Design one cover that fits both cheeks of a robot forearm. Each cheek has a small belt drive that must be shielded from dust and fingers.

Take the wrist's bend axis on the milled cheek face as datum, with the forearm running toward −x, in mm. The face is bounded by convex arcs, joined by tangent lines: R39 at (0,0), R200 at (−105,±154), R80 at (−175,±34) and R30 at (−219,0). M4 threads lie at (−28,±33), (−68,±36.5), (−110,−39), (−168,±39) and (−234,±17).

The drive's screw heads rise 14.2 above the face, at (0,0) and near (−118,20.5). On one cheek, 7 mm hexagon pillars replace the screws at (−168,39) and (−68,36.5). Each seats where a screw head would and carries a 14 by 10 cable saddle 15 above that seat.

Loads are knocks and the light pull of tied cables. Use is indoors. Quantity: 2,000 a year.

Both cheeks share one outline and one screw pattern, so a single two-plate mould serves all 2,000 covers. I mould them in PC-ABS with a 2.5 mm wall. The crown is 18 mm high, which leaves 15.5 mm inside and 1.3 mm over the screw heads.

Nine bosses reach down to the cheek, each with an 8.4 mm well and a 4.8 mm hole. A 7 mm hexagon measures 8.1 mm over its corners, so the pillars drop into the same wells as the screws. Their saddles then sit 17.5 mm above the cheek, clear of the crown, which has already rounded down near the edge.

A round dome, about 59 mm across at its foot and 23 mm high, stands over the bend axis. It meets the crown in a 2 mm fillet outside and 4.5 mm inside, which keeps the wall even through the corner. The gate has a 9 by 2 mm flat on the long edge, 0.2 mm proud, for clean trimming.

The part in CadQuery (millimetres):

```python
"""Forearm cover."""

import math
import cadquery as cq

BUTTON_HEAD = {3: (5.7, 1.65, 2), 4: (7.6, 2.2, 2.5), 5: (9.5, 2.75, 3)}  # ISO 7380: head, height, key
GATE_LAND = (9, 2, 0.2)  # width and height of the flat on a cover's edge that takes its gate, and how far it stands out
FOREARM_OUTLINE = [(0, 0, 39), (-105, -154, 200), (-175, -34, 80), (-219, 0, 30), (-175, 34, 80), (-105, 154, 200)]
FOREARM_CROWN, FOREARM_COVER_WALL = (22, 18), 2.5
FOREARM_DOME, DOME_ROOT = (31, 23), 2  # radius and height of the cover's round end over the bend axis, and the fillet at its root
FOREARM_GATE = (-120, 46)
FOREARM_SCREWS = [(-28, -33), (-28, 33), (-68, -36.5), (-68, 36.5), (-110, -39), (-168, -39), (-168, 39), (-234, -17), (-234, 17)]
FOREARM_SCREW = 4


def revolved(profile):
    """A solid about z from (radius, z) corners."""
    return cq.Workplane("XZ").polyline(profile).close().revolve(360, (0, 0), (0, 1))


def peg(d, z0, z1, draft):
    """A round boss of diameter d at z1, with draft toward z0."""
    return revolved([(0, z0), (d / 2 + abs(z1 - z0) * math.tan(math.radians(draft)), z0), (d / 2, z1), (0, z1)])


def at_screws(part):
    """A copy of the part at each screw."""
    solid = part.val()
    return cq.Workplane("XY").pushPoints(FOREARM_SCREWS).eachpoint(lambda loc: solid.moved(loc))


def outline(circles, inset=0.0, z=0.0):
    """The wire that runs anticlockwise round (x, y, radius) circles, from tangent to tangent."""
    circles = [(cq.Vector(x, y, z), r - inset) for x, y, r in circles]
    ways = [math.atan2((b - a).y, (b - a).x) + math.asin((p - q) / (b - a).Length) for (a, p), (b, q) in zip(circles, circles[1:] + circles[:1])]
    on = lambda k, way: circles[k][0] + cq.Vector(math.sin(way), -math.cos(way), 0) * circles[k][1]
    edges = []
    for k, way in enumerate(ways):
        sweep = (way - ways[k - 1]) % math.tau
        edges += [
            cq.Edge.makeThreePointArc(on(k, way - sweep), on(k, way - sweep / 2), on(k, way)),
            cq.Edge.makeLine(on(k, way), on((k + 1) % len(ways), way)),
        ]
    return cq.Wire.assembleEdges(edges)


def oblong(length, width, radius, at=(0, 0)):
    return [(at[0] + i * (length / 2 - radius), at[1] + j * (width / 2 - radius), radius) for i, j in ((-1, -1), (1, -1), (1, 1), (-1, 1))]


def lofted(circles, levels, ruled=True):
    """A solid through one outline at several (z, inset) levels."""
    return cq.Workplane(obj=cq.Solid.makeLoft([outline(circles, inset, z) for z, inset in levels], ruled))


def crown(size, z=0.0, wall=0.0, start=4):
    """Levels of a side that rounds in by size[0] while it rises by size[1]."""
    sink = math.sin(math.radians(4))
    rise = size[1] / (1 - sink)
    turns = [math.radians(start + (87 - start) * k / 6) for k in range(7)]
    return [(z - rise * sink + (rise - wall) * math.sin(t), size[0] - (size[0] - wall) * math.cos(t)) for t in turns]


def domed(shape, dome, wall):
    """A cover's body, or with a wall its room, blended into the round end."""
    r, height = dome
    end = (
        revolved([(0, 4), (r - wall, 4), (r - wall - 3, height - wall), (0, height - wall)])
        .edges(">Z")
        .fillet(10 - wall)
        .rotate((0, 0, 0), (0, 0, 1), 180)
    )
    # the root runs round the dome's flank and over the flat top; the other circle there is the dome's own
    return (
        shape.union(end, clean=False)
        .edges(cq.selectors.BoxSelector((-40, -40, 10), (40, 40, height - wall - 2), boundingbox=True))
        .edges("(not %CIRCLE) or >Z")
        .fillet(DOME_ROOT + wall)
    )


wall = FOREARM_COVER_WALL
well, hole, top = BUTTON_HEAD[FOREARM_SCREW][0] / 2 + 0.4, FOREARM_SCREW / 2 + 0.4, FOREARM_CROWN[1] + 2

# the outer body with the gate's land
width, height, proud = GATE_LAND
land = lofted(oblong(width, 2, 0.8, (0, proud - 1)), [(0, 0), (height, 0.03)]).translate((*FOREARM_GATE, 0))
body = domed(lofted(FOREARM_OUTLINE, crown(FOREARM_CROWN), ruled=False), FOREARM_DOME, 0).union(land)

# the room inside less the screw bosses
room = domed(lofted(FOREARM_OUTLINE, crown(FOREARM_CROWN, wall=wall, start=2), ruled=False), FOREARM_DOME, wall)
room = room.cut(at_screws(peg(2 * well + 3.6, top, -2, 1)))

# the screws' wells
wells = at_screws(revolved([(0, 0), (hole, 0), (hole + 0.1, wall), (well, wall), (well + top / 60, top), (0, top)]))

result = body.cut(room).cut(wells)
```
